An induction motor's rotor needs a closed electrical circuit through and round its laminated core, which is 113 mm in diameter and 140 mm long. The core has 28 closed slots, twisted by 10° over its length, from 36 to 55.5 mm radius and widening from 3 to 7 mm; at full load each slot carries 245 A and each end 1,090 A. The rotor turns at 2,920 rpm inside a 114 mm stator bore through which it must pass, round a 48 mm shaft collar, with the nearest fixed part above or below it 55 mm from the core's end. Air inside the motor should be kept moving, and up to 300 g mm of imbalance at each end must be correctable; yearly volume is 6,000.

Closed, twisted slots are hard to fill with anything but melt, so bars and rings are pressure die cast in the core in one shot. A380 casts well, but it fails here twice. It conducts less than half as well as pure aluminium: even cold, at 0.075 Ω mm²/m, the cage would lose about 310 W at full load. In this 7.5 kW motor, whose field turns at 3,000 rpm, that is a slip of 4 %, or 2,880 rpm instead of 2,920. It also stretches only about 3 % before it breaks, so a 5 mm peg would crack as it is riveted to a 10 mm head, and could shed its washers. The cage is therefore cast in 99.7 % aluminium, the usual metal for rotors, which is soft enough to rivet. Hot, at 0.04 Ω mm²/m, it loses about 170 W and slips about 2 %. Slip and heating must still be measured.

The bars fill the slots with 94 mm², at 245/94 = 2.6 A/mm². Each end ring has about 370 mm², at 2.9 A/mm². A solid ring that thick would freeze with voids, so it is a channel 20 mm high, with a 7 mm floor and rims of about 6 mm. It lies between 54 and 111.6 mm, clear of collar and stator bore.

Ten fins stand on each floor and reach 10 mm past the rims to stir the air. Between them stand ten pegs of 5 mm. Each takes up to three M6 washers of 1 g at 41.4 mm radius, riveted on. Five neighbouring pegs then correct about 400 g mm.

CAD program (CadQuery, mm):

```python
"""Rotor cage, of 99.7 % aluminium. Each peg that carries a washer is upset until it fills the washer's bore, and spreads to a head."""

import math
import cadquery as cq

DIE_DRAFT = 1
CORE_DRAFT = 2
CORE_L = 140
SLOTS = 36
SLOT_ROUNDING = 0.35
BARS, SKEW = 28, 360 / SLOTS  # the bars twist by one slot of the stator, against cogging and whine
BAR = (36, 3, 55.5, 7)
END_RING_D, END_RING_BORE, END_RING_H, END_RING_LEAN = 111.6, 54, 20, 0.6
END_RING_FLOOR, END_RING_RIM, END_RING_CORNER_R = 7, 6, 1.5  # each ring is cored to a channel, so that it freezes without voids
WAFTERS, WAFTER, WAFTER_H, WAFTER_EDGE_R, CAGE_ROOT_R = 10, (22, 3), 23, 1, 0.5  # fins and pegs stand on the channel's floor
PEG_D, PEG_H, PEG_HEAD = 5, 10, (10, 2.3)  # the head, across and high, of a peg that is riveted over a balancing washer
WAFTER_R = (END_RING_D + END_RING_BORE) / 4
WASHER = {5: (5.3, 10, 1), 6: (6.4, 12, 1.6), 12: (13, 24, 2.5)}


def slot_outline(slot):
    """The tapered slot of a core."""
    inner, narrow, outer, wide = slot
    corners = [(inner, -narrow / 2), (outer, -wide / 2), (outer, wide / 2), (inner, narrow / 2)]
    return (
        cq.Sketch()
        .polygon([*corners, corners[0]])
        .vertices("<X").fillet(SLOT_ROUNDING * narrow).reset()
        .vertices(">X").fillet(SLOT_ROUNDING * wide).reset()
    )


def boss(d, height, draft=DIE_DRAFT):
    """Its top, d across, is z = 0."""
    grow = height * math.tan(math.radians(draft))
    return cq.Solid.makeCone(d / 2 + grow, d / 2, height, cq.Vector(0, 0, -height))


def pad(size, height, radius, draft=DIE_DRAFT):
    """A four-sided boss."""
    grow = height * math.tan(math.radians(draft))
    foot = cq.Sketch().rect(size[0] + 2 * grow, size[1] + 2 * grow).vertices().fillet(radius + grow).reset()
    return cq.Workplane("XY", origin=(0, 0, -height)).placeSketch(foot).extrude(height, taper=draft).val()


FLAT_SIDE = cq.Location((0, 0, 0), (0, 0, 1), -90)  # the side of a flat on the shaft's upper end, which the two pegs drawn riveted help to balance
WEIGHT_PLACES = [
    FLAT_SIDE * cq.Location((WAFTER_R, 0, CORE_L + END_RING_FLOOR)),
    FLAT_SIDE * cq.Location((-WAFTER_R, 0, -END_RING_FLOOR), (1, 0, 0), 180),
]


def rotor_bar():
    slot = slot_outline(BAR)
    sections = [
        slot.moved(cq.Location((0, 0, share * CORE_L), (0, 0, 1), share * SKEW))
        for share in (0, 0.25, 0.5, 0.75, 1)
    ]
    return cq.Workplane("XY").placeSketch(*sections).loft(ruled=True).val()


def around(shape, z, start=0):
    """Copies of a boss around the lower end ring, their tops at z and facing down."""
    return (
        cq.Workplane(cq.Plane((0, 0, z), (1, 0, 0), (0, 0, -1)))
        .polarArray(WAFTER_R, start, 360, WAFTERS)
        .eachpoint(lambda place: shape.moved(place), True)
    )


def cage_casting():
    """Bars, end rings, stirring fins and pegs for the balancing washers, cast in the core in one shot."""
    bore, rim = [
        [
            (edge, 0),
            (edge + way * END_RING_LEAN, -END_RING_H),
            (edge + way * (END_RING_LEAN + END_RING_RIM), -END_RING_H),
            (edge + way * (2 * END_RING_LEAN + END_RING_RIM), -END_RING_FLOOR),
        ]
        for edge, way in ((END_RING_BORE / 2, 1), (END_RING_D / 2, -1))
    ]
    channel = (
        cq.Sketch()
        .polygon([*bore, *rim[::-1], bore[0]])
        .vertices(">>Y[1]").fillet(END_RING_CORNER_R).reset()
    )
    fins = around(pad(WAFTER, WAFTER_H + 1, WAFTER_EDGE_R, CORE_DRAFT), -END_RING_FLOOR - WAFTER_H)
    pegs = around(boss(PEG_D, PEG_H + 1), -END_RING_FLOOR - PEG_H, 180 / WAFTERS)
    bars = cq.Workplane("XY").polarArray(0, 0, 360, BARS)
    bar = rotor_bar()
    return (
        cq.Workplane("XZ")
        .placeSketch(channel)
        .revolve(360, (0, 0, 0), (0, 1, 0))
        .union(fins)
        # the roots of the fins: the ring's own edges are all longer
        .edges().filter(lambda e: e.Center().z > -END_RING_H - 0.5 and e.Length() < 15)
        .fillet(CAGE_ROOT_R)
        .union(pegs)
        # the roots of the pegs
        .edges().filter(
            lambda e: e.geomType() == "CIRCLE"
            and PEG_D / 2 < e.radius() < PEG_D / 2 + 0.5
            and abs(e.Center().z + END_RING_FLOOR) < 0.1
        )
        .fillet(CAGE_ROOT_R)
        .mirror("XY", (0, 0, CORE_L / 2), union=True)
        .union(bars.eachpoint(lambda place: bar.moved(place), True))
    )


(bore, across, thick), (head, high) = WASHER[6], PEG_HEAD
room = cq.Workplane("XY").circle(across / 2).extrude(PEG_H).val()
rivet = (
    cq.Workplane("XY")
    .circle(bore / 2).extrude(thick)
    .faces(">Z").workplane()
    .circle(head / 2).extrude(high)
    .faces(">Z").edges().fillet(0.8 * high)
    .val()
)

cage = cage_casting()
for place in WEIGHT_PLACES:
    cage = cage.cut(room.moved(place)).union(rivet.moved(place))

result = cage
```
